Lower half of a slide-in drone battery. Datum: centre plane, y aft, z from the floor.

The hull's bay is open at y 44 and runs forward to -24.5. At the mouth it is 34.6 mm wide with its floor at z 12.3; both close in at 0.6° going forward. Behind the mouth there is room to y 62 and x ±22. Two windows in the bay's floor, centred on x ±3.9 and 4.6 mm wide, end at y 42.45; the pack should lock there and release to one thumb.

The upper half meets this one at z 20.5, to be joined for good, with 1.4 mm sockets at (±12.3, -11.2) and (±10, 49). It stops any part of the release from lifting more than 0.92 mm at y 44. Its front wall is open for two connectors, from x -5 to 5 and from x 5.8 to 14.2.

Inside go a 30 x 48 x 10 mm pouch cell of 28 g and a 30 x 14 x 1 mm board. The cell lies on double-sided tape, with a 24 x 8 x 2.5 mm foam pad before it and another above it. The board's top is at z 20.5, its 1.6 mm holes over the front two sockets. It must survive 1 m drops. 150,000 a year.

Nothing may pierce or shift the pouch, and the latch has to work right beneath it. I mould the half in ABS with 1 mm walls, tapered like the bay, so it runs free until nearly home.

The latch is a tongue cut out of the floor, 12 mm wide, 14.4 mm long and 1.4 mm thick, but only 0.8 mm forward of y 43.5. Two 0.8 mm barbs drop into the windows, and a ridge behind the mouth takes the thumb. At full lift it strains by about 1.8%, which ABS should stand; the life needs testing.

Three rails at z 14.8 carry a 0.4 mm FR4 sheet, 30 x 48 mm, glued to them under the whole cell, which so lies at z 15.2. With bare rails at z 15.2 and a tongue 1.4 mm thick throughout, the tip would rise to about 15.1, which leaves the pouch only 0.1 mm, and a pouch swells with age. Thinned from above, the tip rises to about 14.5 and stays 0.3 mm below the sheet. The thin end lies forward of the thumb's ridge, so it doesn't add to the strain.

The sheet also stops a pin that comes through the 1 mm slit round the tongue when the pack is out. A pin slanted forward would still reach the pouch's back end, so a second 0.4 mm sheet, 30 x 10.4 mm, stands on the outer rails behind the cell, glued to two stops. Both sheets go in before the cell and add 1.3 g. A wall in front, up to z 24, separates cell from board, and the stops hold the upright sheet and the cell from behind.

Four 1.4 mm pins locate the upper half, and the front two also place the board. A ridge 0.5 mm wide and 0.3 mm high round the rim, broken under the connectors' openings, melts in an ultrasonic weld. Ribs on both sides of the tail give fingers a grip.

The model, in CadQuery:

```python
"""Battery base."""

import math
import cadquery as cq

DRAFT = 1.0                      # outer walls
RIB_DRAFT = 0.6                  # ribs, bosses, slides
MOUTH = 44
BELLY = 11
SLIT = 1
PACK_FRONT, PACK_END, PACK_SEAM, PACK_WALL, PACK_PLAY = -23.5, 58, 20.5, 1, 0.2
BAY_HALF, BAY_FLOOR = 17.3, 12.3                     # at the mouth; the bay narrows forward by its draft
CELL, CELL_Y, CELL_Z = (30, 48, 10), 19.1, 15.2
CELL_FRONT, CELL_BACK = CELL_Y - CELL[1] / 2, CELL_Y + CELL[1] / 2
BULKHEAD_Y = CELL_FRONT - 1.8
BULKHEAD_TOP = 24
SHEET = 0.4                                          # thickness of the FR4 sheets that guard the cell, below and behind
DIRECTOR = (0.5, 0.3)                                # width and height of the ridge that melts in the weld
GRIP_ANGLES, GRIP_D, GRIP_H = (28, 34, 40, 46), 1.3, 6.5
LATCH_W, LATCH_T, LATCH_TIP, LATCH_ROOT, LATCH_FACE, LATCH_BARB = 12, 1.4, 40.6, 55, 42.2, 0.8
LATCH_STEP, LATCH_THIN = 43.5, 0.8                   # forward of this y the tongue has this thickness
BARB_X = 3.9
BARB_W = 3.6
PACK_BOARD = (30, 14, 1)
PACK_PINS = [(12.3, -11.2), (-12.3, -11.2), (10, 49), (-10, 49)]
USB_X = 10


def tan(degrees):
    return math.tan(math.radians(degrees))


def polar(r, degrees):
    return r * math.cos(math.radians(degrees)), r * math.sin(math.radians(degrees))


def outline(points, z=0):
    return cq.Wire.makePolygon([cq.Vector(x, y, z) for x, y in points], close=True)


def corners(x0, x1, y0, y1):
    return [(x0, y0), (x1, y0), (x1, y1), (x0, y1)]


def block(x0, x1, y0, y1, z0, z1):
    return cq.Workplane("XY", origin=(x0, y0, z0)).box(x1 - x0, y1 - y0, z1 - z0, centered=False)


def loft(wires):
    return cq.Workplane(obj=cq.Solid.makeLoft(wires, True))


def shrunk(points, by):
    """A polygon with every side moved inward."""
    turn = math.copysign(1, sum(a[0] * b[1] - a[1] * b[0] for a, b in zip(points, points[1:] + points[:1])))
    moved = []
    for k, (x, y) in enumerate(points):
        before, after = points[k - 1], points[(k + 1) % len(points)]
        a = cq.Vector(x - before[0], y - before[1], 0).normalized()
        b = cq.Vector(after[0] - x, after[1] - y, 0).normalized()
        mitre = (a + b) * (by * turn / (1 + a.dot(b)))
        moved.append((x - mitre.y, y + mitre.x))
    return moved


def rib(points, root, tip, draft=RIB_DRAFT):
    """A polygon drawn at its root, drafted toward its tip."""
    far = shrunk(points, abs(tip - root) * tan(draft))
    return loft([outline(points, root), outline(far, tip)])


def boss(at, root, tip, d, draft=RIB_DRAFT):
    """A round boss with diameter d at its tip."""
    height = abs(tip - root)
    return cq.Workplane(obj=cq.Solid.makeCone(
        d / 2 + height * tan(draft), d / 2, height, cq.Vector(*at, root), cq.Vector(0, 0, math.copysign(1, tip - root))))


def pin(at, z0, z1, d):
    return cq.Workplane("XY", origin=(*at, z0)).circle(d / 2).extrude(z1 - z0)


def across(points, half=90):
    """A side view (y, z), run across the aircraft."""
    return cq.Workplane("YZ", origin=(-half, 0, 0)).polyline(points).close().extrude(2 * half)


def both_sides(solid):
    return solid.union(solid.mirror("YZ"))


def bay_half(y):
    return BAY_HALF - (MOUTH - y) * tan(RIB_DRAFT)


def pack_floor(y):
    return BAY_FLOOR + (MOUTH - y) * tan(RIB_DRAFT) + 0.05


def pack_outline(z, off, ears):
    """The case's plan at height z, moved in by off; with its ears, or as the room inside runs."""
    half, step = lambda y: bay_half(y) - PACK_PLAY, MOUTH + 0.05
    flank = [(half(PACK_FRONT) - 0.8, PACK_FRONT), (half(PACK_FRONT), PACK_FRONT + 0.8)]
    right = flank + ([(half(step), step), (BAY_HALF + 1.8, step), (BAY_HALF + 1.3, step + 1.5)] if ears else [(half(step + 3.2), step + 3.2)])
    points = shrunk(right + [(0, PACK_END + 12)] + [(-x, y) for x, y in right[::-1]], off)
    run = points[len(right) + 1:] + points[:len(right)]
    return cq.Workplane("XY", origin=(0, 0, z)).polyline(run).threePointArc((0, PACK_END - off), run[0]).wire().val()


def pack_body(inset):
    """Lower half of the case: it tapers like its tunnel and ends in the shape of the tail; with an inset, the room in it."""
    wires = [pack_outline(PACK_SEAM - high, inset + high * tan(DRAFT), not inset) for high in (0, 9)]
    skin = [(y, pack_floor(y) + inset) for y in (-30, 60)]
    return loft(wires).intersect(across([(-30, PACK_SEAM + 1), *skin, (60, PACK_SEAM + 1)]))


base = pack_body(0)

# on both ears of the pack, ribs for thumb and finger
half, rise = BAY_HALF + 1.3, PACK_END - MOUTH - 1.55
r = (half ** 2 + rise ** 2) / (2 * rise)
for angle in GRIP_ANGLES:
    x, y = polar(r - 0.1, angle)
    base = base.union(both_sides(boss((x, y + PACK_END - r), PACK_SEAM, PACK_SEAM - GRIP_H, GRIP_D)))
base = base.cut(pack_body(PACK_WALL))

# latch: a tongue in the floor, with two barbs and a thumb ridge
edge = LATCH_W / 2
slit = (
    cq.Workplane("XY", origin=(0, 0, BELLY))
    .polyline([
        (-edge - SLIT, LATCH_ROOT), (-edge - SLIT, LATCH_TIP - SLIT), (edge + SLIT, LATCH_TIP - SLIT), (edge + SLIT, LATCH_ROOT),
        (edge, LATCH_ROOT), (edge, LATCH_TIP), (-edge, LATCH_TIP), (-edge, LATCH_ROOT),
    ])
    .close()
    .extrude(3)
)
tongue = across([(y, pack_floor(y) + t) for y, t in (
    (LATCH_TIP, 0.5), (LATCH_ROOT + 1.2, 0.5), (LATCH_ROOT + 1.2, LATCH_T), (LATCH_TIP, LATCH_T))], LATCH_W / 2)
base = base.cut(slit).union(tongue)
# its tip is thinned from above, to stay clear of the sheet under the cell
base = base.cut(across([(y, pack_floor(y) + t) for y, t in (
    (LATCH_TIP - 0.5, LATCH_THIN), (LATCH_STEP, LATCH_THIN), (LATCH_STEP, 2), (LATCH_TIP - 0.5, 2))], LATCH_W / 2 + 0.5))
z = pack_floor(LATCH_FACE)
barb = across([(LATCH_TIP, z + 0.3), (LATCH_TIP, z), (LATCH_FACE - 0.4, z - LATCH_BARB), (LATCH_FACE, z - LATCH_BARB), (LATCH_FACE, z + 0.3)], BARB_W / 2)
ridge = across([(MOUTH + 0.8, z + 0.3), (MOUTH + 1.1, z - 0.9), (MOUTH + 2, z - 0.9), (MOUTH + 2.6, z + 0.3)], LATCH_W / 2 - 0.5)
base = base.union(both_sides(barb.translate((BARB_X, 0, 0)))).union(ridge)

# the cell's cradle: three rails under its sheet, a wall toward the board with a lead-in for the foam, two stops behind the upright sheet
root, inside = pack_floor(MOUTH) + 0.3, pack_body(PACK_WALL / 2)
for x in (10, 0, -10):
    rail = rib(corners(x - 0.55, x + 0.55, BULKHEAD_Y - 0.5, CELL_BACK + SHEET + 0.5 if x else LATCH_TIP - 2), root, CELL_Z - SHEET)
    base = base.union(rail.intersect(inside))
wall = rib(corners(-20, 20, BULKHEAD_Y - 1.15, BULKHEAD_Y + 0.05), root, BULKHEAD_TOP)
wall = wall.cut(across([(BULKHEAD_Y - 0.55, BULKHEAD_TOP), (BULKHEAD_Y + 0.45, BULKHEAD_TOP), (BULKHEAD_Y + 0.45, BULKHEAD_TOP - 2)]))
upper = rib(corners(-CELL[0] / 2 + 1, CELL[0] / 2 - 1, BULKHEAD_Y - 3, CELL_FRONT), PACK_SEAM, BULKHEAD_TOP)
base = base.union(wall.intersect(inside)).union(wall.intersect(upper))
stop = rib(corners(LATCH_W / 2 + SLIT + 1, 20, CELL_BACK + SHEET, CELL_BACK + SHEET + 1.1), root, PACK_SEAM)
base = base.union(both_sides(stop.intersect(inside)))

# posts with pins that locate the board and the lid
board = PACK_SEAM - PACK_BOARD[2]
for k, at in enumerate(PACK_PINS):
    base = (
        base
        .union(boss(at, pack_floor(at[1]) + 0.5, board if k < 2 else PACK_SEAM - 0.1, 3))
        .union(pin(at, board - 1, PACK_SEAM + 1.5, 1.4))
        .union(boss(at, PACK_SEAM + 1.5, PACK_SEAM + 1.8, 0.8, 45))
    )

# the energy director of the ultrasonic weld runs round the rim, save under the lid's openings for connectors, and melts against the lid's flat one
wide, high = DIRECTOR
outer, inner = (
    loft([pack_outline(z, PACK_WALL / 2 + side * half, False) for z, half in ((PACK_SEAM, wide / 2), (PACK_SEAM + high, 0.03))])
    for side in (-1, 1)
)
openings = block(-5.2, USB_X + 4.4, PACK_FRONT - 1, PACK_FRONT + 2, PACK_SEAM - 1, PACK_SEAM + 1)
base = base.union(outer.cut(inner).cut(openings))

result = base
```
